Where power cables enter a motor drive, the bare braid of each one has to be pressed onto an earthed steel plate, firmly enough for good contact and without cutting the strands. The braids measure 9 to 12 mm across. For every cable the plate has two M4 threads, 24 apart and centred on the cable, and the next cable lies 33 away with a clamp of its own; screw heads are 8 across, and 60,000 clamps are needed a year.

A saddle bent from 1 mm galvanised strip does this in one progressive tool, and its zinc makes a sound contact with plate and braid.

Inside, the arch is 12 wide, so the thickest braid just enters, and 8.5 high, so the thinnest is still squeezed before the feet touch the plate. On a 12 mm braid the feet stop about 3.5 above the plate, and the screws pull against the braid itself. The arch's inner corners have a radius of 4, which spreads the pressure.

The saddle is 10 wide along the cable. Its feet end 16 from the middle, which leaves 1 mm to the next saddle. The holes are 4.5, and the heads sit on the flat of the feet, reaching right up to the bends.

The model, in FreeCAD:

```python
"""Shield clamp."""

import FreeCAD as App
import Part
from FreeCAD import Vector
from math import sqrt

SIDES = (-1, 1)
M4_CLEAR = 4.5
bore, height, crown, centres, length, width = 12, 8.5, 4, 24, 32, 10
SADDLE_T = 1


def bent(points, corners, y):
    """The section of a bent strip, at y: a right-angled polygon whose corners, by number, have these radii."""
    points = [Vector(x, y, z) for x, z in points]
    arcs = []
    for k, p in enumerate(points):
        r = corners.get(k, 0)
        u = (points[k - 1] - p).normalize()
        v = (points[(k + 1) % len(points)] - p).normalize()
        arcs.append((p + u * r, p + (u + v) * (r * (1 - 1 / sqrt(2))), p + v * r))
    edges = []
    for k, (start, middle, stop) in enumerate(arcs):
        edges.append(Part.LineSegment(arcs[k - 1][2], start).toShape())
        if k in corners:
            edges.append(Part.Arc(start, middle, stop).toShape())
    return Part.Face(Part.Wire(edges))


def symmetric(half):
    """The points of a right half, followed by their mirror images."""
    return [*half, *((-x, y) for x, y in reversed(half))]


t, inner, end = SADDLE_T, bore / 2, length / 2
section = symmetric([(inner, height), (inner, 0), (end, 0), (end, t), (inner + t, t), (inner + t, height + t)])
radii = {0: crown, 1: 2 * t, 4: t, 5: crown + t}
radii.update({len(section) - 1 - k: r for k, r in radii.items()})

clamp = bent(section, radii, -width / 2).extrude(Vector(0, width, 0))
holes = [Part.makeCylinder(M4_CLEAR / 2, t, Vector(s * centres / 2, 0, 0)) for s in SIDES]

result = clamp.cut(holes)
Part.show(result)
```
